The spray tank lifts straight up out of the drone, and it needs something to carry it by. Full, it weighs 11.2 kg, or 110 N; allow twice that for a snatch.

The tank is HDPE with a 3 mm wall. Behind the filler its top slopes down rearward by 15° over 89 mm, and this flat slope is where the part goes. Its last 4.4 mm are rounded off into the tank's rear face. Taking the slope's upper edge as datum, the filler cap's rim is 31 mm in front of it and the battery's face is 95 mm behind it; both need finger room when they are used. The battery is lifted by its own handle, a bar 130 mm behind the datum. The slope is over 100 mm wide at its upper edge.

Two gloved fingers must pass under the grip. The inside of the tank must stay closed, because it holds crop chemicals. One per drone, 1,500 a year, made beside the tank itself.

HDPE hardly takes glue, and screws would pierce the tank, so the handle is also HDPE and is welded on. It is milled solid from HDPE sheet, planed to 22 mm, and weighs 53 g. A hollow loop with an even 3 mm wall can't be rotationally moulded on the tank's machine: the wall takes 31 g of HDPE, and the mould's 56 cm³ hold only some 21 g of powder, at 0.37 g/cm³.

It is a closed loop, 22 mm wide, with bars 13 mm deep. The lowest bar lies along the slope, and its whole sole is welded. That spreads 220 N over some 1,800 mm², about 0.12 MPa, and leaves no hole in the tank.

The eye is 56 mm long and 23 to 34 mm high, enough for two gloved fingers. The loop starts 2 mm behind the slope's upper edge and ends at 84 mm, so it stays 33 mm clear of the cap, 11 mm of the battery's face and 46 mm of the battery's handle. It can't lie further back, since the slope is flat only to 84.6 mm: if the loop ended at 88 mm, the last 3.4 mm of the sole would stand up to 1.2 mm off the tank's rounded edge and miss the weld.

The top bar spans about 69 mm between its posts. At 220 N in the middle it bends with 1.9 N m, roughly 4 MPa. Edges are rounded to 6 mm for the hand.

CAD program (build123d, mm):

```python
"""Tank handle, placed as on the drone: +y points rearward and z up. The slope's upper edge, the brief's datum, lies at y = -15, z = 609."""

from build123d import *

TANK_R = 6
TANK_BACK = 74
TANK_CREST = (0, -15, 609)
TANK_TAIL = (0, TANK_BACK, 585)
HANDLE = [(-13, 560), (-13, 655), (69, 650), (69, 560)]  # ends before the slope rounds off into the tank's rear face
HANDLE_W, HANDLE_BAR, HANDLE_R = 22, 13, 20
CUT = Mode.SUBTRACT


def inset(points, by):
    """The polygon with each side moved inward."""
    sides = list(zip(points, [*points[1:], points[0]]))
    hand = 1 if sum(a[0] * b[1] - b[0] * a[1] for a, b in sides) > 0 else -1
    inward = [Vector(a[1] - b[1], b[0] - a[0]).normalized() * hand for a, b in sides]
    moved = [Vector(p) + (m + n) * (by / (1 + m.dot(n))) for p, m, n in zip(points, [inward[-1], *inward], inward)]
    return [(p.X, p.Y) for p in moved]


HANDLE_SOLE = Plane((Vector(TANK_TAIL) + TANK_CREST) / 2, z_dir=Vector(1, 0, 0).cross(Vector(TANK_TAIL) - TANK_CREST))  # the slope on the tank's top
slope = (TANK_TAIL[2] - TANK_CREST[2]) / (TANK_TAIL[1] - TANK_CREST[1])
heel, toe = [(y, TANK_TAIL[2] + slope * (y - TANK_TAIL[1])) for y, _ in (HANDLE[0], HANDLE[-1])]


with BuildPart() as handle:  # a closed loop, milled solid from sheet
    with BuildSketch(Plane.YZ) as rim:
        Polygon(*HANDLE[::-1], align=None)
        fillet(rim.vertices(), HANDLE_R)
    extrude(amount=HANDLE_W / 2, both=True)
    with BuildSketch(Plane.YZ) as eye:
        Polygon(*inset([toe, *HANDLE[-2:0:-1], heel], HANDLE_BAR), align=None)
        fillet(eye.vertices(), HANDLE_R - HANDLE_BAR)
    extrude(amount=HANDLE_W, both=True, mode=CUT)
    fillet(handle.faces().filter_by(Axis.X).edges(), TANK_R)
    split(bisect_by=HANDLE_SOLE)

result = handle.part
```
